- Watertight housing between the tail and the turning head of a push camera for branch pipes from 100 mm bore.
- Datum: the tail's shoulder, 31 mm in diameter, measured forward.
- Tail: M22 x 1 male thread from 3.2 to 9 mm, with a 20 x 1.5 O-ring at 1.2 to 3.2 mm.
- Head cap: pilot 55.92 mm in diameter from 46 to 57 mm, with a 53.4 x 1.5 O-ring at 49 to 51. A ring nut, M58 x 1 male, follows from 57 mm.
- Inside: a round board 35.6 mm across at 17 mm, with loose wires behind it.
- When home, it rests in a conical nest that opens from 31.1 to 71.1 mm over 48 mm.
- Up to 400 N of push or pull from tail to head; under water, with grit and knocks.
- A 512 Hz locating coil sits in the tail and must not be screened.
- Needed: 120 a year.

A plastic body lets the beacon's field out, slides over pipe joints and takes knocks without denting. I choose acetal because it machines cleanly and soaks up little water. At 120 a year it is turned from bar; a mould with two internal threads would not pay.

The outside follows the nest: a cone from 31 to 71 mm over 48 mm, then a short cylinder and a rounded front edge. The bore follows the cone inside and gives the board its room. Between the two seals the thinnest wall is about 2.6 mm. At 10 m of water that is under 1 MPa of hoop stress.

The M22 thread spreads 400 N over roughly 200 mm² of shear area, 2 MPa. Both O-rings enter over lead-ins, so that the mouths do not shave them. The larger lead-in starts behind the M58 thread. Four milled flats, 67 mm apart, give the hand a grip when the tail is unscrewed.

CAD program (build123d, mm):

```python
"""Camera body. z runs forward along its axis; the tail's shoulder, from which the brief measures, lies at z = 24."""

from math import sqrt
from build123d import *

CONE_END = 24
BODY_END = 87
BODY_R = 35.5
CONE_R, BODY_WIDE = 15.5, 72
RING_LEAD, RING_FLARE = 1.2, 0.4  # length and rise of the lead-in for a radial O-ring, ISO 3601-2
Z = Vector(0, 0, 1)


def outline(points, plane=Plane.XZ):
    """A face through the points; (a, b, radius) is reached by an arc, anticlockwise if the radius is positive."""
    edges = []
    for p, q in zip(points, [*points[1:], points[0]]):
        a, b = Vector(*p[:2]), Vector(*q[:2])
        if len(q) == 2:
            edges.append(Edge.make_line(a, b))
        else:
            sag = abs(q[2]) - sqrt(max(q[2] ** 2 - (b - a).length ** 2 / 4, 0))
            edges.append(Edge.make_three_point_arc(a, (a + b) / 2 + (b - a).normalized().cross(Z) * (sag if q[2] > 0 else -sag), b))
    return Face(Wire(edges)).moved(plane.location)


class Block(BasePartObject):
    """A box between limits; r rounds the edges that run along the axis."""

    def __init__(self, x, y, z, r=0, axis=Axis.Z, mode=Mode.ADD):
        (x0, x1), (y0, y1), (z0, z1) = sorted(x), sorted(y), sorted(z)
        box = Solid.make_box(x1 - x0, y1 - y0, z1 - z0, Plane((x0, y0, z0)))
        super().__init__(box.fillet(r, box.edges().filter_by(axis)) if r else box, mode=mode)


CUT = dict(mode=Mode.SUBTRACT)


def across(half):
    return -half, half


CONE_GLAND, CONE_GLAND_R = (CONE_END + RING_LEAD, CONE_END + RING_LEAD + 2), 11.35  # the O-ring lies past the body's lead-in
CONE_THREAD = (CONE_GLAND[1], 33)
CAP_S = 70
CAP_LEAD_IN = [(28.46, 78), (28, 76.6)]  # for the cap's O-ring, from the thread's core to the bore

with BuildPart() as body:  # M22 x 1 and M58 x 1
    revolve(outline([(11, CONE_GLAND[1]), (CONE_GLAND_R, CONE_GLAND[1]), (CONE_GLAND_R, CONE_GLAND[0]), (CONE_GLAND_R + RING_FLARE, CONE_END), (CONE_R, CONE_END),
                     (BODY_R, BODY_WIDE), (BODY_R, BODY_END - 7), (BODY_R - 4.5, BODY_END, 8), (29, BODY_END), (29, 80), (28.46, 80), *CAP_LEAD_IN,
                     (28, CAP_S), (27, CAP_S), (27, 60), (18.3, 37.5), (12, CONE_THREAD[1]), (11, CONE_THREAD[1])]), Axis.Z)
    with PolarLocations(0, 4, 45):
        Block((BODY_R - 2, 40), across(20), (60, BODY_END), **CUT)

result = body.part
```
